- Turn a servo's rotation into the opening and closing of two gripper jaws, through two links that are each 16 mm between centres.
- Heights count up from the face of the servo's boss, radii from its shaft.
- Shaft: a 24-tooth spline, 5.8 mm across, from 0.2 to 3.2 mm high, with an M2.5 screw from above (head 5 mm).
- Each jaw's pin moves on a straight line through the shaft's axis, from 8.2 to 25.4 mm out, one jaw on each side.
- The jaws' tops are at 5.5 mm and come within 4.9 mm of the axis when shut. The heads of their pins reach 9.2 mm.
- The links are of acetal and bow outward, round the shaft. They lie from 6.1 to 8.3 mm high and come within 4.7 mm of the axis when the jaws are shut. Each link has an upright pin of 3.4 mm, to be headed over from above.
- The servo stalls at 0.40 N·m. A link then pulls with about 50 N when the jaws are shut, and 105 N if they jam fully open.
- Indoor use, 2,000 a year.

To open fully, crank radius and link must together reach 25.4 mm. With 16 mm links that takes at least 9.4 mm, so I set the holes 9.5 mm from the axis. The full stroke then uses about 122° of the servo's travel.

The disc must run above the jaws' pins while the spline lies far below them. A long hub joins the two, and the disc's underside sits at 9.8 mm, 0.6 above the pin heads. The shut jaws and the links limit the hub to 8 mm across, which leaves 1.1 mm of wall round the spline and 0.9 at the socket's mouth. That is the place to test at stall.

I mould it in acetal. The links' pins are acetal too, and acetal wears faster on itself than on steel and can squeak, so each pin takes a little silicone grease at its root before the disc goes on. The disc is 25 mm across and 2.3 mm thick. Its holes are 3.6 mm, for 0.2 mm of play, and flare at the bottom to clear the rounded roots of the pins. A deep recess takes the centre screw down to a 1.5 mm floor over the spline.

The model, in build123d:

```python
"""Crank disc. The face of the servo's boss lies at z = 7."""

from collections import namedtuple
from build123d import *

ON_FLOOR = (Align.CENTER, Align.CENTER, Align.MIN)
Spline = namedtuple("Spline", "teeth d root screw pitch")
SPLINE_24 = Spline(24, 5.8, 5.2, 2.5, 0.45)
Servo = namedtuple("Servo", "length width offset below tab top boss boss_d span holes across hole_d spline spline_top horn_face slope stepped", defaults=[False])
STANDARD = Servo(40.6, 19.8, 10.1, 26.6, 2.5, 9.4, 11.2, 12, 54.4, 48.2, 10, 4.2, SPLINE_24, 14.4, 16.2, 4)  # HS-645MG, 37.8 high
GRIP_CASE = STANDARD._replace(top=8.2, boss=10, spline_top=13.2)  # HS-422, 36.6 high
SPLINE_GRIP = 0.06  # a socket is so much smaller than its spline
HORN_GAP = 0.2
M25_CLEAR = 2.8
DECK_TOP = 8.4
DECK_T = 2.2
GRIP_SERVO_Z = DECK_TOP - DECK_T - 1 - GRIP_CASE.top
JAW_TOP = 12.5
CRANK_D, CRANK_T, CRANK_R, CRANK_HUB_D, CRANK_FLOOR = 25, 2.3, 9.5, 8, 1.5
LINK_T = 2.2
LINK_LIFT = 0.5
Pivot = namedtuple("Pivot", "d grip head_d head_h")
JAW_PIVOT, CRANK_PIVOT = Pivot(4, LINK_T, 5.6, 0.8), Pivot(3.4, CRANK_T, 4.8, 1.6)
PIVOT_PLAY, END_PLAY, PIVOT_ROOT_R, HEAD_ROOM = 0.2, 0.1, 0.3, 0.6
LINK_Z = JAW_TOP + LINK_LIFT + END_PLAY
CRANK_Z = LINK_Z + LINK_T + END_PLAY + JAW_PIVOT.head_h + HEAD_ROOM
ROOT_R = 0.6


def spline_points(spline, tight=0.0):
    count = 2 * spline.teeth
    return [tuple(Vector(((spline.root if k % 2 else spline.d) - tight) / 2, 0).rotate(Axis.Z, 360 * k / count))[:2] for k in range(count)]


def pivot_hole(pivot):
    """Up from z = 0, with a lead-in that clears the pin's root."""
    r = (pivot.d + PIVOT_PLAY) / 2
    with BuildPart() as hole:
        Cylinder(r, pivot.grip, align=ON_FLOOR)
        Cone(r + PIVOT_ROOT_R, r, PIVOT_ROOT_R, align=ON_FLOOR)
    return hole.part


CRANK_HUB_Z = GRIP_SERVO_Z + GRIP_CASE.boss + HORN_GAP
CRANK_SOCKET_Z = GRIP_SERVO_Z + GRIP_CASE.spline_top

top, seat = CRANK_Z + CRANK_T, CRANK_SOCKET_Z + CRANK_FLOOR
hole = pivot_hole(CRANK_PIVOT)
with BuildPart() as crank:
    with BuildSketch(Plane.XZ) as section:
        Polygon((M25_CLEAR / 2, CRANK_HUB_Z), (CRANK_HUB_D / 2, CRANK_HUB_Z), (CRANK_HUB_D / 2 + 0.15, CRANK_Z), (CRANK_D / 2, CRANK_Z), (CRANK_D / 2 - 0.1, top),
                (2.8, top), (2.7, seat), (M25_CLEAR / 2, seat), align=None)
        fillet([section.vertices().sort_by_distance((r, z, 0))[0] for r, z in ((CRANK_D / 2, top), (CRANK_HUB_D / 2, CRANK_Z))], ROOT_R)
    revolve(axis=Axis.Z)
    with BuildSketch(Plane.XY.offset(CRANK_HUB_Z)):
        Polygon(*spline_points(SPLINE_24, SPLINE_GRIP), align=None)
    extrude(amount=CRANK_SOCKET_Z - CRANK_HUB_Z, mode=Mode.SUBTRACT)
    with Locations((0, 0, CRANK_HUB_Z)):
        Cone(SPLINE_24.d / 2 + 0.2, SPLINE_24.root / 2 - 0.1, 0.6, align=ON_FLOOR, mode=Mode.SUBTRACT)
    with Locations((0, 0, CRANK_Z)), PolarLocations(CRANK_R, 2, 90):
        add(hole, mode=Mode.SUBTRACT)

result = crank.part
```
